This cover closes the mains bay at the back of a coin-operated prize machine, and a fitter removes it to reach two power supplies that lose about 60 W between them. It lies on the outside of a 1.2 mm steel wall over an opening 340 wide and 400 high with 10 mm corners; take the opening's centre as datum. Storage door openings begin at x = ±253, a mains inlet sits at x = 0 with its flange reaching up to z = -233, and outlet slots of 4500 mm² in all begin at z = +237. Cool air has to enter low down, fingers must stay out, and no opening may lie straight above the inlet. The cover must be bonded to earth through an M4 ring terminal. Indoor use; 200 a year.

Nothing loads this cover but a fitter's hands, so it is a flat piece of 1.2 mm DC01, laser-cut and powder-coated, with no bends. At 380 by 440 it laps the opening by 20 mm all round and stays clear of the doors, the inlet and the upper slots. Six 4 mm holes for 3.5 mm tapping screws run down the middle of the side laps, three a side.

Air comes in through two banks of five slots, 90 by 5 mm. That is 4500 mm², as much as the outlet has, and 5 mm keeps a finger out. The banks are centred at x = ±110, so the 130 mm between them, above the inlet, stays closed. They sit in the lower part of the opening, from z = -172.5 to -111.5.

A 4 mm hole takes a pressed-in M4 stud for the earth terminal. The stud is masked when the cover is coated, so that the terminal meets bare metal.

The model, in FreeCAD:

```python
"""Service hatch. The centre of the wall's opening lies at x = 0, z = 460 here, and the wall's outer face at y = 460."""

import FreeCAD as App
import Part
from FreeCAD import Vector

SHEET = 1.2
PASS = 4
HALF_D = 460
HATCH_Z, HATCH_SIZE, HATCH_LAP, HATCH_STUD = 460, (380, 440), 20, (100, 420)  # behind the supplies
STUD_D = 4
Y = Vector(0, 1, 0)


def rects(size, spots, r):
    """Plates of the sheet's thickness with round corners, centred on spots (x, z)."""
    plates = []
    for x, z in spots:
        box = Part.makeBox(size[0], SHEET, size[1], Vector(x - size[0] / 2, HALF_D, z - size[1] / 2))
        corners = [e for e in box.Edges if abs(e.Length - SHEET) < 1e-6]
        plates.append(box.makeFillet(r, corners))
    return plates


def discs(d, spots):
    return [Part.makeCylinder(d / 2, SHEET, Vector(x, HALF_D, z), Y) for x, z in spots]


def grid(us, vs):
    return [(u, v) for u in us for v in vs]


HATCH_SCREWS = grid([s * (HATCH_SIZE[0] - HATCH_LAP) / 2 for s in (-1, 1)], [HATCH_Z + k * (HATCH_SIZE[1] - HATCH_LAP) / 2 for k in (-1, 0, 1)])


def vents(z):
    """Two banks of slots; none lies above the inlet."""
    return rects((90, 5), grid((-110, 110), range(z, z + 70, 14)), 2)


def make_service_hatch():
    hatch = rects(HATCH_SIZE, [(0, HATCH_Z)], 8)[0]
    return hatch.cut(vents(290) + discs(PASS, HATCH_SCREWS) + discs(STUD_D, [HATCH_STUD]))


result = make_service_hatch()
Part.show(result)
```
